- Presses a motor capacitor into its trough, so that it can't rattle, yet lets it be replaced.
- Datum: the top of a metal post with an M3 screw.
- Capacitor: a plastic can of 24 mm diameter and 56 mm length, 32 g. Its axis lies 18.3 mm to the left of the screw and 14.5 mm below the post's top. It extends 22 mm to the front of the screw and 34 mm to the back.
- Wanted force: 3 to 10 N, straight into the trough as far as possible.
- The lid leaves 7 mm above the post.
- Up to 95 °C, beside a running pump, for ten years.
- 100,000 a year.

A single leaf under one screw does the job. The can's top lies 2.5 mm below the post, so the leaf runs flat for 5 mm from the screw and then slopes down at 10°. It touches the can 15.6 mm from the knee; the arm is 19 mm long, which leaves some overlap.

I use spring-hard 301 stainless, 8 mm wide and 0.4 mm thick. If it is bent 4° further than it sits, fitting lifts the contact by 1.1 mm. The leaf bends from the edge of the screw's head, 17.8 mm from the contact, so the force is about 3 × 190,000 × 0.043 × 1.1 / 17.8³ = 4.8 N, some fifteen times the capacitor's weight. The stress at the screw's head is about 400 MPa, which spring-hard strip bears.

The corners are rounded by 2 mm so that they don't cut the leads. The hole is 3.4 mm. The clip is pierced, blanked and bent from strip.

The model, in build123d:

```python
"""Capacitor clip, drawn as it sits on the capacitor; it is made with the leaf bent 4 degrees further, to 14."""

from build123d import *

LEAF_KNEE = 5
LEAF_ARM = 19
LEAF_W = 8
LEAF_T = 0.4
LEAF_ANGLE = 10
SCREW_HOLE = 3.4
LEAF_WAY = Vector(1, 0).rotate(Axis.Z, LEAF_ANGLE)


def outline(*corners):
    """A face through corners (u, v), or (u, v, radius) where they are rounded."""
    with BuildSketch() as flat:
        with BuildLine():
            FilletPolyline([c[:2] for c in corners], radius=[sum(c[2:]) for c in corners], close=True)
        make_face()
    return flat.sketch


t, tip = LEAF_T, Vector(-LEAF_KNEE, 0) - LEAF_WAY * LEAF_ARM
with BuildPart() as clip:
    with BuildSketch(Plane.XZ):
        add(outline((LEAF_W / 2, 0), (-LEAF_KNEE, 0, 4 * t), (tip.X, tip.Y), (tip.X, tip.Y + t), (-LEAF_KNEE, t, 5 * t), (LEAF_W / 2, t)))
    extrude(amount=LEAF_W / 2, both=True)
    fillet(clip.edges().filter_by(Axis.Z), 2)
    Hole(SCREW_HOLE / 2)

result = clip.part
```
